On each numeral wheel of a time relay, this part turns with the wheel and joins a common ring on a fixed code board to four coded tracks, at 5 V and about 1 mA. It lies on the wheel's flat face, 18 mm across, over two 1.2 mm studs that are 4.2 mm to either side of the axle and 6.6 mm below it; the board is 1.45 mm from that face, its tracks have radii of 2.9 (common), 3.9, 4.9, 5.9 and 6.9 mm, a 4.4 mm hub stands in the middle, and the chamber leaves a radius of 9.6 mm free round the axle. Every contact should press with about 0.1 N, slide both ways and last 50,000 steps; 150,000 pieces a year are required.

Five light, lasting contacts in a gap of 1.45 mm call for sprung fingers. I stamp them from 0.12 mm phosphor bronze in a progressive die and plate them with gold, because 1 mA won't break through an oxide film.

- **Fingers, 0.6 mm wide:** they rise at 20° and touch the board level with the axle, about 5.4 mm from their roots. At 0.1 N the root sees 0.1 × 5.4 / (0.6 × 0.12² / 6) = 375 MPa, which hard phosphor bronze bears as a spring. For 0.1 N they must be bent by 0.1 × 5.4³ / (3 × 110,000 × 0.6 × 0.12³ / 12) = 0.55 mm, so the free knuckles stand 1.45 + 0.55 = 2.0 mm above the wheel's face, and the board presses them down when it is fitted. With a rise of 14°, fingers of this length would barely reach the board, and press with 0 N. The program draws the fingers free, as the die must leave them.
- **Both sides of the hub:** the common and the outermost track are on one side, the other three on the other. The tilting moment is then 0.1 × (14.7 − 9.8) = 0.5 N·mm. With all five on one side it would be 2.5 N·mm.
- **Knuckles:** each finger bends back down beyond its contact, so its cut end doesn't scrape the tracks in either direction.
- **Base:** one strip joins all fingers, with two 1.3 mm holes for the studs, which stop it turning on the wheel.

CAD program (FreeCAD, mm):

```python
"""Wiper. Five sprung fingers, one on each track of the code board."""

from math import cos, radians, sin
import FreeCAD as App
import Part
from FreeCAD import Vector

PITCH = 8
CODE_T = 0.8
LID = PITCH / 2 - CODE_T
DRUM_W = 3.5
TRACKS = {"C": 2.9, "8": 3.9, "4": 4.9, "2": 5.9, "1": 6.9}  # radius of the common and of each weight
FINGERS = {name: -radius if name in "C1" else radius for name, radius in TRACKS.items()}  # on both sides of the hub, so the wheel stays level
WIPER_T, FINGER_W, FINGER_ROOT, FINGER_TIP, WIPER_R, WIPER_RISE, WIPER_FALL = 0.12, 0.6, -5.3, 0.7, 0.4, 20, 20
WIPER_DEFLECTION = 0.55  # the code board presses the fingers, drawn free here, down this far, for 0.1 N each
WIPER_HALF = [(7.2, FINGER_ROOT), (7.2, -5.6), (4.6, -7.9)]
STUDS = [(-4.2, -6.6), (4.2, -6.6)]
STUD_HOLE = 1.3


def finger_straight():
    """Length of a wiper finger between its bends, so that its free knuckle stands beyond the code board's face by the deflection."""
    bends = (2 * WIPER_R + WIPER_T) * (1 - cos(radians(WIPER_RISE)))
    return (LID - DRUM_W / 2 + WIPER_DEFLECTION - WIPER_T - bends) / sin(radians(WIPER_RISE))


def along(angle):
    """Direction of a finger that climbs at this angle."""
    return Vector(0, cos(radians(angle)), sin(radians(angle)))


def finger_side(root_r, knuckle_r):
    """Edges of one side of the strip, and its two end points."""
    root = [root_center - along(a + 90) * root_r for a in (0, WIPER_RISE / 2, WIPER_RISE)]
    knuckle = [knuckle_center + along(a + 90) * knuckle_r
               for a in (WIPER_RISE, (WIPER_RISE - WIPER_FALL) / 2, -WIPER_FALL)]
    tip = knuckle[2] + along(-WIPER_FALL) * FINGER_TIP
    edges = [
        Part.Arc(*root).toShape(),
        Part.makeLine(root[2], knuckle[0]),
        Part.Arc(*knuckle).toShape(),
        Part.makeLine(knuckle[2], tip),
    ]
    return edges, root[0], tip


mid = WIPER_R + WIPER_T / 2
outer = WIPER_R + WIPER_T

points = [Vector(-x, y, 0) for x, y in WIPER_HALF] + [Vector(x, y, 0) for x, y in reversed(WIPER_HALF)]
plate = Part.Face(Part.makePolygon(points + points[:1])).extrude(Vector(0, 0, WIPER_T))
for x, y in STUDS:
    plate = plate.cut(Part.makeCylinder(STUD_HOLE / 2, WIPER_T + 2, Vector(x, y, -1)))

# side view of a finger, bent up at the root and down at the knuckle
root_center = Vector(0, FINGER_ROOT, outer)
knuckle_center = root_center - along(WIPER_RISE + 90) * (2 * mid) + along(WIPER_RISE) * finger_straight()
lower, lower_root, lower_tip = finger_side(outer, WIPER_R)
upper, upper_root, upper_tip = finger_side(WIPER_R, outer)
ends = [Part.makeLine(lower_root, upper_root), Part.makeLine(lower_tip, upper_tip)]
profile = Part.Wire(Part.sortEdges(lower + upper + ends)[0])
finger = Part.Face(profile).extrude(Vector(FINGER_W, 0, 0))

fingers = [finger.translated(Vector(radius - FINGER_W / 2, 0, 0)) for radius in FINGERS.values()]
wiper = plate.multiFuse(fingers).removeSplitter()

result = wiper
Part.show(result)
```
